This piece closes a 70 mm square servo motor's housing and carries the rear bearing, resolver, brake and connectors. Distances run rearward from the housing joint; x and y start at the axis.

- Housing: bore 63, M4 threads at (±30, ±30).
- Bearing: 12 x 28 x 8, from 14. Its outer ring slides but mustn't creep round. A 90 N spring and shim fill 22 to 24.
- Resolver: 37 across, seated at 26; three M2.5 clips on a 44 circle, one at the top.
- Brake carrier: 54 across, seated at 33; three M3 screws on a 44 circle, one at the bottom.
- Cover: joint at 31, bore 65, M3 screws at (±29.6, ±23.3).
- Connectors: on top, at x ±15 and 13.5 back, bases 26 square, M2.5 screws 20 apart, each on an O-ring. Leads run forward and rearward; one earths here.
- IP65, 110 °C, 2,000 a year.

Five round neighbours share this axis, so most of the work is turning from both sides. The blank is sawn from a 6063 extrusion with grooves on three sides. The top stays plain because a groove would leak under the connectors' O-rings.

From the front, a 50 mm cavity gives the leads room. The 28 mm bearing seat follows, with a groove 30.6 across for an O-ring that grips the sliding ring. The floors of bearing and resolver seats are 24 and 26 mm back. The 2 mm web between them takes the 90 N spring.

Both ends have 5 mm spigots with O-ring grooves, inside the frame's screws. Under each connector a 15 mm opening goes down to 15 mm above the axis and meets the cavity. Two 6 mm passages lead rearward from the openings for the brake's and resolver's leads. An M3 thread in the cavity wall takes the earth lead.

CAD program (CadQuery, mm):

```python
"""Rear shield, built with z = 0 at the housing joint, z to the rear and y up.

Names that end in _Z count from the motor's mounting face, 92 mm in front of that joint.
"""

import math
import cadquery as cq

FRAME = 70
SHIELD_Z = 92
COVER_Z = 123
SHIELD_L = COVER_Z - SHIELD_Z
CORNER_R = 5
FLUTE_PITCH, FLUTES, FLUTE_R, FLUTE_DEPTH = 13, 5, 1.2, 0.8
EDGE, LEAD_IN = 0.3, 0.5
SPIGOT_L, SPIGOT_PLAY = 5, 0.02
SEAL_GROOVE_W = 2
SEAL_GROOVE_DEPTH = 1.15
SEAL_GROOVE_AT = 1
TAP_DRILL = {2.5: 2.05, 3: 2.5, 4: 3.3}
CLEARANCE = {2.5: 2.9, 3: 3.4, 4: 4.5}
DRILL_PAST = 2  # tap drill beyond the thread
COUNTERBORE_D, COUNTERBORE_DEPTH = 7.6, 4.2
CORNER_AT = 30  # shield screws, from the axis both ways
STATOR_BORE = 63
SHIELD_TOP_R = 0.8
MOUTH_D, CAVITY_D = 58, 50  # room for end turns and leads
REAR_BEARING, REAR_BEARING_Z = (12, 28, 8, 17.1), 106  # 6001
CREEP_GROOVE_D = 30.6  # an O-ring in the seat keeps the sliding outer ring from creeping round
WAVE_HIGH = 1.5
SHIM_T = 0.5
WAVE_Z = REAR_BEARING_Z + REAR_BEARING[2]
SEAT_FLOOR_Z = WAVE_Z + WAVE_HIGH + SHIM_T
CREEP_GROOVE_Z = REAR_BEARING_Z + (REAR_BEARING[2] - SEAL_GROOVE_W) / 2
SHAFT_HOLE_D = 21
COVER_BORE, RECESS_D, RECESS_Z = 65, 54, 125  # the recess centres the brake's carrier
OPENING_D, OPENING_FLOOR = 15, 15  # under the receptacles; floor above the axis
PASSAGE_D, PASSAGE_R, PASSAGE_ANGLE, PASSAGE_END_Z = 6, 23, 58, 108
EARTH_AT, EARTH_THREAD_L = (-21.3, -3), 8
COVER_SCREW_AT = (29.6, 23.3)
COVER_THREAD_L = 8.5
RESOLVER_Z = 118
RESOLVER_D = 37
CLEAT_PCD = 44
CLEAT_ANGLE = 90
CLEAT_THREAD_L = 7
BRAKE_PCD = 44
BRAKE_ANGLE = 30
BRAKE_THREAD_L = 9
RECEPTACLE_Z, RECEPTACLE_X = 105.5, 15
BASE_HOLES = 20
BASE_THREAD_L = 6


def polar(radius, angle):
    return radius * math.cos(math.radians(angle)), radius * math.sin(math.radians(angle))


def circle_of(diameter, count, first):
    return [polar(diameter / 2, first + 360 * i / count) for i in range(count)]


def corners(x, y):
    return [(x, y), (-x, y), (-x, -y), (x, -y)]


SHIELD_SCREWS = corners(CORNER_AT, CORNER_AT)
COVER_SCREWS = corners(*COVER_SCREW_AT)
BRAKE_SCREWS = circle_of(BRAKE_PCD, 3, BRAKE_ANGLE)
CLEAT_SCREWS = circle_of(CLEAT_PCD, 3, CLEAT_ANGLE)
PASSAGES = [polar(PASSAGE_R, a) for a in (PASSAGE_ANGLE, 180 - PASSAGE_ANGLE)]  # resolver leads, brake leads
BASE_SCREWS = corners(BASE_HOLES / 2, BASE_HOLES / 2)
OPENINGS = [(RECEPTACLE_Z - SHIELD_Z, side * RECEPTACLE_X) for side in (-1, 1)]  # z and x on the shield's top
TOP_SCREWS = [(z + dz, x + dx) for z, x in OPENINGS for dz, dx in BASE_SCREWS]


def half_section(*points):
    """The half section of a round piece, from (diameter, z) corners."""
    return cq.Workplane("XZ").polyline([(d / 2, z) for d, z in points]).close()


def spigot(bore, root, way):
    """A spigot's outside with its O-ring groove and lead-in, from root to tip."""
    d, floor = bore - SPIGOT_PLAY, bore - 2 * SEAL_GROOVE_DEPTH
    a, b = SEAL_GROOVE_AT, SEAL_GROOVE_AT + SEAL_GROOVE_W
    steps = [(d, 0), (d, a), (floor, a), (floor, b), (d, b), (d, SPIGOT_L - LEAD_IN), (d - 2 * LEAD_IN, SPIGOT_L)]
    return [(across, root + way * along) for across, along in steps]


def blind_thread(size, length):
    """A tapped hole below z = 0, with its tap drill's run-out and point."""
    drill, depth = TAP_DRILL[size], length + DRILL_PAST
    return half_section(
        (0, 0), (size, 0), (size, -length), (drill, -length), (drill, -depth), (0, -depth - 0.3 * drill)
    ).revolve(360, (0, 0, 0), (0, 1, 0)).val()


def fluted_square(top_r, sides, length):
    """The frame's extruded outline, with flutes on the sides at the given angles."""
    body = (
        cq.Workplane("XY")
        .box(FRAME, FRAME, length, centered=(True, True, False))
        .edges("|Z").edges("<Y").fillet(CORNER_R)
        .edges("|Z").edges(">Y").fillet(top_r)
    )
    flutes = (
        cq.Workplane("XY", origin=(FRAME / 2 + FLUTE_R - FLUTE_DEPTH, 0, 0))
        .rarray(1, FLUTE_PITCH, 1, FLUTES)
        .circle(FLUTE_R)
        .extrude(length)
    )
    for a in sides:
        body = body.cut(flutes.rotate((0, 0, 0), (0, 0, 1), a))
    return body


def shield_front_bore():
    """From the front spigot's tip inward: room for the end turns and leads, and the bearing's seat."""
    wall, floor, seat = REAR_BEARING_Z - SHIELD_Z, SEAT_FLOOR_Z - SHIELD_Z, REAR_BEARING[1]
    return [(MOUTH_D + 2 * LEAD_IN, -SPIGOT_L), (MOUTH_D, LEAD_IN - SPIGOT_L), (MOUTH_D, 0), (CAVITY_D + 4 * LEAD_IN, 0), (CAVITY_D, 2 * LEAD_IN), (CAVITY_D, wall),
            (seat + 2 * LEAD_IN, wall), (seat, wall + LEAD_IN), (seat, floor), (SHAFT_HOLE_D, floor)]


def shield_rear_bore():
    """From the rear spigot's tip inward: the recess for the brake's carrier, and the resolver's seat."""
    tip, recess, floor = SHIELD_L + SPIGOT_L, RECESS_Z - SHIELD_Z, RESOLVER_Z - SHIELD_Z
    return [(RECESS_D + 2 * LEAD_IN, tip), (RECESS_D, tip - LEAD_IN), (RECESS_D, recess),
            (RESOLVER_D + 2 * EDGE, recess), (RESOLVER_D, recess - EDGE), (RESOLVER_D, floor), (SHAFT_HOLE_D, floor)]


wall, recess, tip = REAR_BEARING_Z - SHIELD_Z, RECESS_Z - SHIELD_Z, SHIELD_L + SPIGOT_L
threads = blind_thread(3, COVER_THREAD_L), blind_thread(3, BRAKE_THREAD_L), blind_thread(2.5, CLEAT_THREAD_L), blind_thread(2.5, BASE_THREAD_L)

front_spigot = half_section((0, 0), *spigot(STATOR_BORE, 0, -1), (0, -SPIGOT_L)).revolve(360, (0, 0, 0), (0, 1, 0))
rear_spigot = half_section((0, SHIELD_L), *spigot(COVER_BORE, SHIELD_L, 1), (0, tip)).revolve(360, (0, 0, 0), (0, 1, 0))
bore = half_section(
    (0, -SPIGOT_L), *shield_front_bore(), *shield_rear_bore()[::-1], (0, tip)
).revolve(360, (0, 0, 0), (0, 1, 0))
creep_groove = (
    cq.Workplane("XY", origin=(0, 0, CREEP_GROOVE_Z - SHIELD_Z))
    .circle(CREEP_GROOVE_D / 2)
    .extrude(SEAL_GROOVE_W)
)
passages = (
    cq.Workplane("XY", origin=(0, 0, PASSAGE_END_Z - SHIELD_Z))
    .pushPoints(PASSAGES)
    .circle(PASSAGE_D / 2)
    .extrude(SHIELD_L)
)

shield = (
    fluted_square(SHIELD_TOP_R, (0, 180, 270), SHIELD_L)
    .union(front_spigot)
    .union(rear_spigot)
    .cut(bore)
    .cut(creep_groove)
)

rear_face = cq.Workplane("XY", origin=(0, 0, SHIELD_L))
shield = (
    shield.copyWorkplane(rear_face)
    .pushPoints(SHIELD_SCREWS)
    .cboreHole(CLEARANCE[4], COUNTERBORE_D, COUNTERBORE_DEPTH, SHIELD_L)
    .copyWorkplane(rear_face)
    .pushPoints(COVER_SCREWS)
    .cutEach(lambda loc: threads[0].moved(loc), True)
)

recess_floor = cq.Workplane("XY", origin=(0, 0, recess))
shield = (
    shield.copyWorkplane(recess_floor)
    .pushPoints(BRAKE_SCREWS)
    .cutEach(lambda loc: threads[1].moved(loc), True)
    .copyWorkplane(recess_floor)
    .pushPoints(CLEAT_SCREWS)
    .cutEach(lambda loc: threads[2].moved(loc), True)
    .copyWorkplane(recess_floor)
    .pushPoints([EARTH_AT])
    .cboreHole(3, CLEARANCE[3], recess - wall - EARTH_THREAD_L, recess - wall)
    .cut(passages)
)

top_face = cq.Workplane("ZX", origin=(0, FRAME / 2, 0))
shield = (
    shield.copyWorkplane(top_face)
    .pushPoints(OPENINGS)
    .cskHole(OPENING_D, OPENING_D + 2 * LEAD_IN, 90, FRAME / 2 - OPENING_FLOOR)  # the lower edge is deburred by hand
    .copyWorkplane(top_face)
    .pushPoints(TOP_SCREWS)
    .cutEach(lambda loc: threads[3].moved(loc), True)
)

result = shield
```
